Please draw the front wall of the robot's battery box. Measure from the middle of its top edge.

It closes the space between two side walls whose inner faces are 806 mm apart. It reaches from the deck plate's underside down 392 mm to the underside of the floor plate, whose front edge lies 2.5 mm behind the wall's front face. A lidar of 270 g with a 60 mm square base sits on the front, centred 292 mm down. It has M4 threads on a 40 mm square, and its cable leaves through the middle of the base; the plug needs 16 mm.

Loads are knocks from boards and boots. The box stands on building sites, in dust and splashes. 20 a year.

The wall carries little, so 2 mm S235 sheet does, laser-cut and bent once. It welds to the steel side walls and is coated with them. Its back clears the floor plate's edge by 0.5 mm.

A free edge 806 mm long in 2 mm sheet would flutter and dent, so the top is bent back into a 15 mm rim with a 2 mm inside radius. The rim lies flat under the deck. The lower edge stays plain, as it hangs in front of the floor plate.

The lidar gets four 4.5 mm holes on its 40 mm square and a 16 mm hole for the cable. Its 60 mm base covers all five, and the rest of the sheet stays closed. Two open windows, 226 x 272 mm, would fit beside the lidar and save 1.9 kg of steel. But they would let in dust and splashes, and a board or a boot could go through them to the batteries. Nothing the wall has to do calls for them.

The part in build123d (millimetres):

```python
"""Front wall."""

from functools import cache
from math import hypot
from build123d import *

CLEAR = {3: 3.4, 4: 4.5, 5: 5.5, 6: 6.6, 8: 9, 10: 11, 12: 13.5, 16: 17.5, 30: 33}  # ISO 273 medium


def facing(at, z, x=None):
    """A place whose z axis points along z."""
    return Location(Plane(origin=at, z_dir=z, x_dir=x))


def grid(xs, ys, z=0, turn=Location()):
    return [Pos(x, y, z) * turn for x in xs for y in ys]


def pair(half):
    return (-half, half)


def within(frame, places):
    return [frame * at for at in places]


def half_section(points):
    """The (radius, z) outline of a turned piece. A third number chamfers that corner."""
    corners = []
    for k, (r, z, *edge) in enumerate(points):
        if not edge:
            corners.append((r, z))
            continue
        for other in (points[k - 1], points[(k + 1) % len(points)]):
            step = edge[0] / hypot(other[0] - r, other[1] - z)
            corners.append((r + (other[0] - r) * step, z + (other[1] - z) * step))
    with BuildSketch(Plane.XZ) as section:
        with BuildLine():
            Polyline(*corners, close=True)
        make_face()
    return section.sketch


def turned(points):
    with BuildPart() as piece:
        revolve(half_section(points), Axis.Z)
    return piece.part


def outline(points, plane=Plane.XY):
    """A closed outline. A third number rounds that corner."""
    with BuildSketch() as face:
        with BuildLine():
            Polyline(*[p[:2] for p in points], close=True)
        make_face()
        for radius in sorted({p[2] for p in points if len(p) > 2}):
            spots = [Vector(*p[:2]) for p in points if p[2:] == (radius,)]
            fillet([v for v in face.vertices() if any((Vector(v) - s).length < 1e-4 for s in spots)], radius)
    flat = face.sketch.face()
    return plane * (flat if flat.normal_at().Z > 0 else -flat)


@cache
def plain_hole(diameter, depth):
    return turned([(0, 0), (0, -depth), (diameter / 2, -depth), (diameter / 2, 0)])


def drill(places, hole):
    with Locations(*places):
        add(hole, mode=Mode.SUBTRACT)


FLOOR_Z = 420
BOX_Y = 405
BOX_TOP = 812
SKIN = 2
RIM_W = 15
LIDAR_Z, LIDAR_SCREWS = 520, grid(pair(20), pair(20))


def angle_section(a, b, thickness, radius):
    """Legs a along x and b along y, with the heel at the origin."""
    return outline([(0, 0, radius + thickness), (a, 0), (a, thickness), (thickness, thickness, radius), (thickness, b), (0, b)])


@cache
def make_front_wall():
    """x runs down from the top edge, y back into the cabinet, z across."""
    with BuildPart() as wall:
        extrude(angle_section(BOX_TOP - FLOOR_Z, RIM_W, SKIN, SKIN), BOX_Y - SKIN, both=True)
        lidar = facing((BOX_TOP - LIDAR_Z, 0, 0), (0, -1, 0), (1, 0, 0))
        drill(within(lidar, LIDAR_SCREWS), plain_hole(CLEAR[4], SKIN))
        drill([lidar], plain_hole(16, SKIN))
    return wall.part


result = make_front_wall()
```
